Please design the middle body of a chain tensioner. All positions are from its mid-length.

A threaded end piece joins it 92 mm out on each side. Each is 33.7 mm outside and 24 mm inside, with a locating spigot 25.9 mm across and 3 mm long. Two 22.2 mm screws slide inside, and their tips can meet in the middle.

A toothed wheel, 14 mm wide with a 34 mm bore, sits at mid-length and must not slip at 147 Nm. It has two opposite radial holes for 6 x 14 mm pins, whose outer ends must stay within 27.5 mm of the axis. On each side of the wheel an 8 mm handle cheek, bored 34.5 mm, turns on the body. One cheek has to pass over the wheel's place at assembly.

Tension is 24 kN in work, and it must survive 72 kN. It is used outdoors. We need 30,000 a year.

The body carries tension along its length and torque at its middle, and it must be weldable. I take cold-drawn S355 tube, turned to 33.7 mm outside with a 24 mm bore, which clears the screws by 0.9 mm all round.

Each end has a 26 mm socket, 3.5 mm deep, which centres the end piece for a butt weld. That is the smallest section: 361 mm², so 66 MPa at 24 kN and 200 MPa at 72 kN.

The wheel's seat is turned to 34.1 mm, and knurling raises it to about 34.35 mm. That grips a 34 mm bore and still passes the 34.5 mm cheek. A short taper on each side leads the wheel on.

Two blind 6 mm holes take the pins. Their floors lie 13 mm from the axis, so 1 mm of wall keeps the pins away from the screws, and the pins end at 27 mm, inside the limit.

The model, in CadQuery:

```python
"""Barrel."""

import cadquery as cq

BARREL_D = 33.7
BARREL_L = 254
BARREL_BORE = 24
END_L = 35
SEAM_AT = BARREL_L / 2 - END_L
SPIGOT_D = 26
SPIGOT_L = 3
WHEEL_W = 14
SEAT_D, SEAT_LEAD = 34.1, 0.7  # as turned; knurling raises it to about 34.35, which covers what the wheel's bore moves when the wheel is hardened
WHEEL_PIN_D = 6
WHEEL_PIN_L = 14
WHEEL_PIN_AT = BARREL_BORE / 2 + 1  # the holes' floors

socket = SEAM_AT - SPIGOT_L - 0.5
barrel = (
    cq.Workplane("XZ")
    .polyline([
        (BARREL_BORE / 2, 0), (SEAT_D / 2, 0), (SEAT_D / 2, WHEEL_W / 2), (BARREL_D / 2, WHEEL_W / 2 + SEAT_LEAD), (BARREL_D / 2, SEAM_AT),
        (SPIGOT_D / 2, SEAM_AT), (SPIGOT_D / 2, socket), (BARREL_BORE / 2, socket),
    ])
    .close()
    .revolve(360, (0, 0), (0, 1))
    .mirror("XY", union=True)
)
pin_hole = cq.Workplane("YZ", origin=(WHEEL_PIN_AT, 0, 0)).circle(WHEEL_PIN_D / 2).extrude(WHEEL_PIN_L)

result = barrel.cut(pin_hole).cut(pin_hole.mirror("YZ"))
```
